This cover closes the back of a prosthetic hand and comes off whenever a finger is serviced, so it must lift straight off. From the wrist plate's rear face, with x to the fingers, y to the back and z to the thumb:

- Outline: oval 57 × 44.6 mm at x = 2.5, 83 mm wide at the knuckles. Joint with the palm cover: y = -1.8 at the wrist, 3.4 at x = 63.5, -0.7 from x = 67.5.
- Knuckle axes (x, y, z): (90.3, 1.4, 28.2), (93.2, 7, 7.9), (87.4, 6, -11.9), (83.2, 0, -32), rolled 6, 2, -2 and -6°, splayed 1.5, -2.5, -6.5 and -10.5°. The drive housings reach 22 mm behind. They are 13 mm wide up to 11.7 mm above these axes; a ridge 7 mm wide stands 14.3 mm high and ends 19.3 mm behind. From each housing a motor 12 mm across and 44 mm long runs back toward the wrist, falling 15° toward the palm; its front end is centred 17.2 mm behind the knuckle axis and 6.2 mm above it.
- M2 screws: two along x from the plate's face at x = 6, at y = 11.5, z = ±20; one along y at (58.3, 0.7) from the frame at y = 6.
- Rubber keypad 36 × 11 × 0.9 mm at x = 17.3, with 8.4 mm keys at z = ±12.4 and a 2.4 mm light between. Switch tops: y = 16.5.

200 a year; daily knocks and sweat.

Four leaning pockets, a curved keypad seat and inner bosses in one thin shell suit powder printing in PA12. At this volume it also avoids a mould.

The general wall is 1.6 mm. Over the housings the shell is hollowed with 0.25 mm of play, and slots 7.4 mm wide let their ridges through. Because the housings roll by up to 6°, each pocket widens downward on the side to which its housing leans. Without that, the cover would catch when lifted straight.

The keypad lies in a recess 0.2 mm larger than itself, on a cylinder of 42.5 mm radius, over a 1.5 mm floor. Holes of 8.6 mm let the keys' stems through to the switches, and one of 2.6 mm takes the light. As drawn, the key holes are cut only down to y = 16.9, while the curved floor's underside falls to 16.2 at their outer rims: a lip up to 0.7 mm thick stays there, thins to nothing and can break off over the switches. Both holes must be cut down to y = 16 before the cover is printed.

PA12 holds small threads poorly, so all three screws get 3 mm holes for melted-in M2 inserts: two in blocks against the wrist plate, one in a 5.2 mm post on the frame. Scoops between the knuckles run out into shallow valleys toward the wrist.

CAD program (CadQuery, mm):

```python
"""Back cover."""

import math
import cadquery as cq

FINGERS = {  # knuckle, splay, roll
    "index": ((90.3, 1.4, 28.2), 1.5, 6),
    "middle": ((93.2, 7, 7.9), -2.5, 2),
    "ring": ((87.4, 6, -11.9), -6.5, -2),
    "little": ((83.2, 0, -32), -10.5, -6),
}
CENTRES = 10.45
WORM_TILT = 15
MOTOR_FACE = -15
CRADLE_D = 12.3
FOOT_HALF = 6.5
FOOT_TOP = 11.7
FOOT_ROUND = 3
TAIL_HALF, TAIL_CENTRE = FOOT_HALF - FOOT_ROUND, -15.8
SEAT_Y = -3
HEEL_X = -22
PLATE_T = 2.5
PLATE_TOP = 6
COVER_WALL = 1.6
FRONT_WALL = 1.3
WRIST_QUARTER = [(0, 22.3), (10.8, 20.9), (20, 16.5), (26.2, 9.3)]
WRIST_HALF = [*WRIST_QUARTER, (28.5, 0), *[(z, -y) for z, y in WRIST_QUARTER[:0:-1]]]
PALM_ROWS = {
    PLATE_T: [*WRIST_HALF, *[(-z, -y) for z, y in WRIST_HALF]],
    28: [(0, 22), (13, 20.3), (23.6, 15.2), (31.4, 7.2), (35.2, -2.6), (32.7, -10.4), (24.5, -15), (13, -17), (0, -17.2), (-13, -17.2), (-24.6, -15.2), (-32, -9.2), (-33.6, 0), (-30.8, 9.8), (-23.7, 16.5), (-12.5, 20.7)],
    55: [(0, 21), (14, 19.6), (26, 15.4), (34.8, 9.7), (37.4, 0), (35.4, -7.5), (27, -10.6), (14, -10.2), (0, -10.3), (-14, -11.1), (-27.5, -11.6), (-36.4, -8), (-38.4, 1), (-35.2, 10.4), (-26.7, 15.5), (-14, 19.4)],
    86: [(0, 20.4), (14.5, 19.7), (28, 15.4), (37.7, 12.2), (39.6, 1.5), (37.4, -6.6), (28, -9.4), (14.5, -9.3), (0, -9.3), (-15, -9.5), (-30.6, -10), (-41, -7.4), (-43.4, 1), (-40.4, 10.4), (-31, 14), (-15, 18.5)],
}
SEAM, SEAM_ROUND = [(0, -1.8), (63.5, 3.4), (67.5, -0.7), (90, -0.7)], 4
BACK_EDGE = -13.4
EDGE_ROUND = 1.2
SCOOP_R, SCOOP_DEPTH, SCOOP_LEAN, SCOOP_Y = 7, 1.6, 25, 16
VALLEY_R, VALLEY_DEPTH, VALLEY_END, VALLEY_GATHER = 40, 0.45, 30, 0.65
KEYPAD_X = 17.3
KEYPAD_SIZE = (36, 11)
KEY_Z = 12.4
KEY_D = 8.4
STEM_GAP = 0.4
LIGHT_D = 2.4
KEYPAD_R = 42.5
KEYPAD_Y = 21.3
CHASSIS_TOP = 6
BACK_SCREWS = [(11.5, -20), (11.5, 20)]  # y, z
TIE_SCREW = (58.3, 0.7)  # x, z; it passes between two motors
BOARD_Y = 13.6
BOARD_T = 1
SWITCH_HEIGHT = 1.9
STEM_END = BOARD_Y + BOARD_T + SWITCH_HEIGHT + STEM_GAP


def polar(radius, degrees):
    return (radius * math.cos(math.radians(degrees)), radius * math.sin(math.radians(degrees)))


def palm_outline(x, wall=0, at_x=None):
    """The palm's section at x, or what lies wall under it."""
    line = cq.Edge.makeSpline([cq.Vector(x if at_x is None else at_x, y, z) for z, y in PALM_ROWS[x]], periodic=True, parameters=list(range(17)))
    if wall:
        spots = [(line.positionAt(k / 2, mode="parameter"), line.tangentAt(k / 2, mode="parameter")) for k in range(32)]
        line = cq.Edge.makeSpline([p + cq.Vector(0, -t.z, t.y) * wall for p, t in spots], periodic=True, parameters=list(range(33)))
    return cq.Wire.assembleEdges([line])


def palm_skin(wall=0):
    return cq.Solid.makeLoft([palm_outline(x, wall, x - 0.5 if wall and x == PLATE_T else x) for x in PALM_ROWS])


def plan(y):
    """The workplane at height y on which a sketch reads (x, z); it looks toward the palm."""
    return cq.Workplane("XZ", origin=(0, y, 0))


def across(x):
    """The workplane at x on which a sketch reads (y, z); it looks toward the fingertips."""
    return cq.Workplane("YZ", origin=(x, 0, 0))


def knuckle_place(name):
    knuckle, splay, roll = FINGERS[name]
    return cq.Location(knuckle) * cq.Location((0, 0, 0), (0, 1, 0), -splay) * cq.Location((0, 0, 0), (1, 0, 0), roll)


WORM_PLANE = cq.Plane(origin=(*polar(CENTRES, 90 + WORM_TILT), 0), xDir=(*polar(1, WORM_TILT - 90), 0), normal=(*polar(1, WORM_TILT), 0))


def on_plan(name, x, z):
    """(x, z) in the hand's frame of a point in the plane of a finger's seat."""
    p = (knuckle_place(name) * cq.Location((x, SEAT_Y, z))).toTuple()[0]
    return p[0], p[2]


NEIGHBOURS = list(zip(FINGERS, list(FINGERS)[1:]))


def raised_circle(d, centre, low, high):
    """A cylinder between two heights."""
    return plan(high).center(*centre).circle(d / 2).extrude(high - low)


def centred_at(points):
    """A test for edges whose middle is one of the points."""
    return lambda edge: any((edge.Center() - cq.Vector(*p)).Length < 0.01 for p in points)


def knuckle_line(wall=0):
    """All that lies beyond the cover's front edge, which steps from knuckle to knuckle; with wall, beyond the inside of its front wall."""
    steps = []
    for a, b in NEIGHBOURS:
        ahead = FINGERS[a][0][0] > FINGERS[b][0][0]
        steps += [on_plan(a, BACK_EDGE - wall, wall - 7.6 if ahead else -10.2 - wall), on_plan(b, BACK_EDGE - wall, 10.2 + wall if ahead else 7.6 - wall)]
    outline = [on_plan("index", BACK_EDGE - wall, 20), *steps, on_plan("little", BACK_EDGE - wall, -20), (100, -55), (100, 50)]
    beyond = plan(30).polyline(outline).close().extrude(60)
    if not wall:
        beyond = beyond.edges("|Y").filter(centred_at([(x, 0, z) for x, z in steps])).fillet(EDGE_ROUND)
    return beyond


SCOOP_PLACES = [tuple((p + q) / 2 for p, q in zip(on_plan(a, BACK_EDGE, -10), on_plan(b, BACK_EDGE, 10))) for a, b in NEIGHBOURS]


def scoop(x, z, wall=0):
    """A hollow in the back cover's edge between two knuckles."""
    plane = cq.Plane(origin=(x + SCOOP_R - SCOOP_DEPTH, SCOOP_Y, z), normal=(*polar(1, 90 + SCOOP_LEAN), 0))
    return cq.Workplane(plane).circle(SCOOP_R + wall).extrude(12, both=True)


def valley(skin, x, z):
    """The hollow in the back that starts at that scoop."""
    back, centres = max(skin.Faces(), key=lambda face: face.Area()), []
    for share in (-0.1, 0.5, 1.1):
        px, pz = x + share * (VALLEY_END - x), z * (1 - share * (1 - VALLEY_GATHER))
        line = cq.Edge.makeLine(cq.Vector(px, 0, pz), cq.Vector(px, 50, pz))
        point = max(skin.intersect(line).Vertices(), key=lambda v: v.Y).Center()
        centres.append(point + back.normalAt(point) * (VALLEY_R - VALLEY_DEPTH * (1 - share**2)))
    path = cq.Edge.makeThreePointArc(*centres)
    start, along = path.positionAt(0), path.tangentAt(0)
    plane = cq.Plane(origin=start, xDir=along.cross(cq.Vector(0, 0, -1)), normal=along)
    return cq.Workplane(plane).circle(VALLEY_R).sweep(path)


def palm_side():
    """All that lies on the palm's side of the seam."""
    seam = [(x, y + 0.05) for x, y in SEAM]
    return (
        cq.Workplane("XY")
        .polyline([*seam, (SEAM[-1][0], -40), (SEAM[0][0], -40)])
        .close()
        .extrude(50, both=True)
        .edges("|Z")
        .filter(centred_at([(x, y, 0) for x, y in seam[1:-1]]))
        .fillet(SEAM_ROUND)
    )


def cover_room(bosses):
    """The inside of the cover, less the bosses and the front wall."""
    return cq.Workplane(obj=palm_skin(COVER_WALL)).cut(knuckle_line(FRONT_WALL)).cut(bosses)


def keypad_seat(over=0):
    """The cylinder on which the keypad lies, or one that much larger."""
    return across(0).center(KEYPAD_Y - KEYPAD_R, 0).circle(KEYPAD_R + over).extrude(2 * KEYPAD_X)


def keypad_strip(play, low, high):
    """The keypad's outline, between two heights over its seat."""
    return (
        plan(BOARD_Y)
        .center(KEYPAD_X, 0)
        .slot2D(KEYPAD_SIZE[0] + play, KEYPAD_SIZE[1] + play, 90)
        .extrude(-20)
        .intersect(keypad_seat(high))
        .cut(keypad_seat(low))
    )


def foot_room(name):
    """The room that a housing's foot and tail take in the back cover; it widens on the side to which the foot leans, so that the cover lifts straight off."""
    top, widening = FOOT_TOP - FOOT_ROUND, 20 * math.tan(math.radians(FINGERS[name][2]))
    foot = (
        across(HEEL_X + 2.4)
        .polyline([(top, -TAIL_HALF), (top, TAIL_HALF), (top - 20, TAIL_HALF + max(widening, 0)), (top - 20, min(widening, 0) - TAIL_HALF)])
        .close()
        .offset2D(FOOT_ROUND + 0.25)
        .extrude(12)
    )
    tail = plan(8).center(TAIL_CENTRE + 5, 0).slot2D(10 + 2 * TAIL_HALF + 0.4, 2 * TAIL_HALF + 0.4).extrude(-12)
    motor = cq.Workplane(WORM_PLANE).workplane(offset=MOTOR_FACE).circle((CRADLE_D + 0.1) / 2).extrude(-10)
    return foot.union(tail).union(motor).val().moved(knuckle_place(name))


def make_back_cover():
    screw_bosses = (
        across(PLATE_TOP)
        .pushPoints([(y + 4, z + math.copysign(0.9, z)) for y, z in BACK_SCREWS])
        .rect(13.2, 7)
        .extrude(6)
        .edges("|X")
        .fillet(2.5)
    )
    bosses = raised_circle(5.2, TIE_SCREW, CHASSIS_TOP, 25).union(screw_bosses).union(keypad_strip(2.4, -1.5, 5))
    for at in SCOOP_PLACES:
        bosses = bosses.union(scoop(*at, FRONT_WALL))

    skin = palm_skin()
    cover = cq.Workplane(obj=skin)
    for at in SCOOP_PLACES:
        cover = cover.cut(valley(skin, *at))
    cover = cover.cut(knuckle_line()).cut(palm_side()).cut(cover_room(bosses))
    for name in FINGERS:
        cover = cover.cut(foot_room(name))
    for at in SCOOP_PLACES:
        cover = cover.cut(scoop(*at))
    chassis = [on_plan("index", 0, 6), on_plan("index", -22, 6), on_plan("little", -22, -6), on_plan("little", 0, -6), (95, 0)]
    cover = cover.cut(plan(CHASSIS_TOP + 0.2).polyline(chassis).close().extrude(CHASSIS_TOP + 0.2 + 5))
    cover = cover.cut(keypad_strip(0.2, 0, 5))
    for z, d in ((-KEY_Z, KEY_D + 0.2), (0, LIGHT_D + 0.2), (KEY_Z, KEY_D + 0.2)):
        cover = cover.cut(raised_circle(d, (KEYPAD_X, z), STEM_END, 25))
    cover = cover.cut(raised_circle(3, TIE_SCREW, CHASSIS_TOP, CHASSIS_TOP + 7.5))
    return cover.cut(across(PLATE_TOP).pushPoints(BACK_SCREWS).circle(3 / 2).extrude(5))


result = make_back_cover()
```
